At each end of a hydraulic cylinder a 50 mm pin passes through a spherical bearing and into an iron casting. The bearing's inner ring has to be clamped 16 mm away from the casting's milled face, and your part fills that gap round the pin.

The ring's end face is 50 mm in bore and 56 mm outside. The cylinder's eye tilts and swings round the bearing; its 68 mm bore overlaps the first 6.5 mm of your part. The pin's screw clamps the stack with up to 95 kN, and the joint must not work loose as the pull of 57 to 75 kN turns round the pin. Outdoor-type damp and dust. Two go into each machine, 600 a year.

A plain sleeve, 16 mm long, is enough; what matters is how wide it is. At 57 mm outside it covers the ring's 56 mm face fully and stays 5.5 mm clear of the eye's bore, so the eye can tilt.

The bore is 50.2 mm, to slide over the pin, with a 0.5 mm chamfer at both ends. That leaves a contact from 51.2 to 56 mm, or 404 mm², and 95 kN presses on it with 235 MPa. C45 bears that; a softer steel could settle and lose the clamping force.

It is turned from hollow bar, which saves drilling out most of the metal, and blackened, which adds next to nothing to its length.

The model, in build123d:

```python
"""Pin spacer."""

import math
from functools import cache
from build123d import *

PIN = 50
SPACER = (57, 16)


def spot(place, x=0.0, y=0.0, z=0.0):
    return tuple((place * Pos(x, y, z)).position)


def way_of(place, x=0.0, y=0.0, z=1.0):
    return tuple(Vector(spot(place, x, y, z)) - Vector(spot(place)))


def outline(points, plane=Plane.XY):
    """A face from its corners (x, y); a third number rounds that corner."""
    corners, ends, edges = [Vector(p[0], p[1]) for p in points], [], []
    for k, (p, here) in enumerate(zip(points, corners)):
        if len(p) < 3:
            ends.append((here, None, here))
            continue
        a, b = (corners[k - 1] - here).normalized(), (corners[(k + 1) % len(points)] - here).normalized()
        half = math.acos(a.dot(b)) / 2
        run = p[2] / math.tan(half)
        ends.append((here + a * run, here + (a + b).normalized() * (p[2] / math.sin(half) - p[2]), here + b * run))
    for (start, middle, end), after in zip(ends, ends[1:] + ends[:1]):
        if middle is not None:
            edges.append(Edge.make_three_point_arc(start, middle, end))
        if (after[0] - end).length > 1e-6:
            edges.append(Edge.make_line(end, after[0]))
    return plane * Face(Wire(edges))


def spin(profile, at=Location(), mode=Mode.ADD):
    """Feature: a half section (r, z) revolved about the z axis of a place."""
    revolve(at * outline(profile, Plane.XZ), Axis(spot(at), way_of(at)), mode=mode)


def pin_spacer_profile():
    bore, outer, length = PIN / 2 + 0.1, SPACER[0] / 2, SPACER[1]
    return [(bore + 0.5, 0), (outer, 0), (outer, length), (bore + 0.5, length), (bore, length - 0.5), (bore, 0.5)]


@cache
def make_pin_spacer():
    with BuildPart() as spacer:
        spin(pin_spacer_profile())
    return spacer.part


result = make_pin_spacer()
```
